All earths of a small motor drive meet on this part: supply, motor, heat sink and power board. In mm: x from the middle, y forward from the chassis face it lies on, z from the drive's lower edge.

- Wire terminals: M4 threads at x ±13.8, z 6. Each wire clamp has two legs 1.2 × 6, at x ±6.2 to 7.4 and ±20.2 to 21.4, and must be kept from turning. A third M4 thread at x 0 takes a cable clamp.
- Between the two terminals it must conduct like 4 mm² of copper.
- Heat sink: M4 screw at x −12, z 37. It presses the plate on a tinned brass sleeve, 8 across, which leads through the plastic chassis to the heat sink.
- Power board: a 16 long M3 standoff at y 14.5, z 61 must end at x −28.1. It carries surges and filter current.
- Room: a slot 41.6 × 1.8 in the housing's floor, z 12 to 14; above z 31, chassis parts lie right of x −1.6. On the left a chassis boss reaches to x −17.7 at z 22.7 to 29.3, and stands 2.3 forward.
- 50,000 a year.

One stamped plate of 1.5 mm galvanised steel replaces separate earth wires. It passes the 1.8 mm slot in the floor and is firm enough to hold clinched nuts.

Steel conducts about an eighth as well as copper, so 4 mm² of copper call for 32 mm² here. That is why the right half of the foot is 28 mm high: beside the 6.6 mm window it keeps (28 − 6.6) × 1.5 = 32 mm².

The windows, 1.8 × 6.6 mm, let the clamps' inner legs through and stop them from turning. The plate's ends, at x ±19.8, lie just inside the outer legs.

From the foot a strip 15 mm wide climbs to the heat sink's screw and on to the standoff. At x −17 to −2 it passes between the chassis boss, 0.7 mm to its left, and the chassis parts, 0.4 mm to its right. There an arm is bent forward at a right angle, so that the standoff points at the power board. A notch beside the bend keeps the strip's edge from tearing. It leaves 8 mm of width, enough for surges.

The model, in FreeCAD:

```python
"""Earth plate. Its x and z are the brief's; y = 0 is the wall behind the drive, -y points forward, and the chassis face lies at y = -75."""

import math
import FreeCAD as App
import Part
from FreeCAD import Vector

WALL = 2
PLAY = 0.2
ROOT = 0.5
PLATE_Y = -7
SINK_X = -16
SINK_BASE = 8
SINK_WIDTH = 66
SINK_SCREW_X = SINK_X + SINK_BASE / 2
FRONT_SCREW_ZS = (37, 104)
MODULE_SIZE = (33.8, 44, 12)
GREASE = 0.1
POWER_X = SINK_X - GREASE - MODULE_SIZE[2]  # parts side of the power board
DECK_Y = PLATE_Y - SINK_WIDTH
DECK_FRONT = DECK_Y - WALL
EARTH_SHEET, EARTH_STRIP_XS, EARTH_FOOT_ZS, EARTH_EDGE = 1.5, (-17, -2), (0, 13.5), 6
EARTH_SHOULDER_Z = 28  # the steel between the two terminals conducts like 4 mm2 of copper
EARTH_XS, EARTH_Z = (-13.8, 13.8), 6  # protective earth terminals
EARTH_NUT_XS = (*EARTH_XS, 0)  # the middle thread takes the cable clamp plate
CLAMP_LEG = 6
EARTH_WINDOW_XS = (EARTH_EDGE, EARTH_XS[1] - EARTH_EDGE)  # for its inner leg
EARTH_POST_AT, EARTH_POST = (-89.5, 61), 16  # the standoff that earths the power board: place (y, z) and length
EARTH_ARM_X, EARTH_ARM_Y = POWER_X + EARTH_POST - EARTH_SHEET, EARTH_POST_AT[0] - EARTH_EDGE
EARTH_ARM_ZS = (EARTH_POST_AT[1] - EARTH_EDGE, EARTH_POST_AT[1] + EARTH_EDGE)
EARTH_END_X, EARTH_CORNER, EARTH_TOE, EARTH_RELIEF = EARTH_XS[1] + EARTH_EDGE, 1, 5.5, (3.5, 2.5)
CLEAR_M4 = 4.5
CLINCH_M3 = 4.2
CLINCH_M4 = 5.4
SIDES = (-1, 1)


def span(middle, size):
    return middle - size / 2, middle + size / 2


def flip(hand, pair):
    return hand * pair[0], hand * pair[1]


def outline(corners):
    """Face with square corners, each given as a point and its fillet radius."""
    bends = []
    for i, (point, radius) in enumerate(corners):
        back = (corners[i - 1][0] - point).normalize()
        ahead = (corners[(i + 1) % len(corners)][0] - point).normalize()
        middle = point + (back + ahead) * (radius * (1 - math.sqrt(0.5)))
        bends.append((point + back * radius, middle, point + ahead * radius))
    edges = []
    for i, (start, middle, end) in enumerate(bends):
        if corners[i][1]:
            edges.append(Part.Arc(start, middle, end).toShape())
        edges.append(Part.LineSegment(end, bends[(i + 1) % len(bends)][0]).toShape())
    return Part.Face(Part.Wire(edges))


def patch(y, us, vs, radius=0):
    """Upright face of a rectangle between two pairs of limits."""
    return outline([(Vector(u, y, v), radius) for u, v in
                    ((us[0], vs[0]), (us[1], vs[0]), (us[1], vs[1]), (us[0], vs[1]))])


def earth_windows(y):
    """Faces of the windows in which the earth clamps' inner legs run."""
    return [patch(y, flip(hand, EARTH_WINDOW_XS), span(EARTH_Z, CLAMP_LEG + 3 * PLAY), ROOT) for hand in SIDES]


def bent_angle(z, corner, legs, sheet, radius=None):
    """Level face of sheet bent square, as a rule at an inside radius of one thickness: the outer corner, and the signed lengths of both legs."""
    (u, v), (du, dv), radius = corner, legs, radius or sheet
    inner = (u + math.copysign(sheet, du), v + math.copysign(sheet, dv))
    return outline([
        (Vector(u, v, z), radius + sheet),
        (Vector(u + du, v, z), 0),
        (Vector(u + du, inner[1], z), 0),
        (Vector(*inner, z), radius),
        (Vector(inner[0], v + dv, z), 0),
        (Vector(u, v + dv, z), 0),
    ])


(left, right), (low, high), (arm_low, arm_high) = EARTH_STRIP_XS, EARTH_FOOT_ZS, EARTH_ARM_ZS
relief_x, relief_z = EARTH_ARM_X + EARTH_RELIEF[0], arm_low - EARTH_RELIEF[1]
forward = Vector(0, -1, 0)
through = forward * EARTH_SHEET

# Arm for the power board's standoff, strip and terminal foot
arm = bent_angle(arm_low, (EARTH_ARM_X, DECK_FRONT), (right - EARTH_ARM_X, EARTH_ARM_Y - DECK_FRONT), EARTH_SHEET)
arm = arm.extrude(Vector(0, 0, arm_high - arm_low))
strip = outline([(Vector(x, DECK_FRONT, z), radius) for x, z, radius in (
    (-EARTH_END_X, low, EARTH_TOE),
    (EARTH_END_X, low, EARTH_TOE),
    (EARTH_END_X, EARTH_SHOULDER_Z, EARTH_CORNER),
    (right, EARTH_SHOULDER_Z, EARTH_CORNER),
    (right, arm_low, 0),
    (relief_x, arm_low, 0),
    (relief_x, relief_z, 0),
    (left, relief_z, 0),
    (left, high, EARTH_CORNER),
    (-EARTH_END_X, high, EARTH_CORNER),
)]).extrude(through)
plate = arm.fuse(strip).removeSplitter()

cuts = [window.extrude(through) for window in earth_windows(DECK_FRONT)]
cuts += [Part.makeCylinder(CLINCH_M4 / 2, EARTH_SHEET, Vector(x, DECK_FRONT, EARTH_Z), forward) for x in EARTH_NUT_XS]
cuts.append(Part.makeCylinder(CLEAR_M4 / 2, EARTH_SHEET, Vector(SINK_SCREW_X, DECK_FRONT, FRONT_SCREW_ZS[0]), forward))
cuts.append(Part.makeCylinder(CLINCH_M3 / 2, EARTH_SHEET, Vector(EARTH_ARM_X, *EARTH_POST_AT), Vector(1, 0, 0)))
plate = plate.cut(cuts)

result = plate
Part.show(result)
```
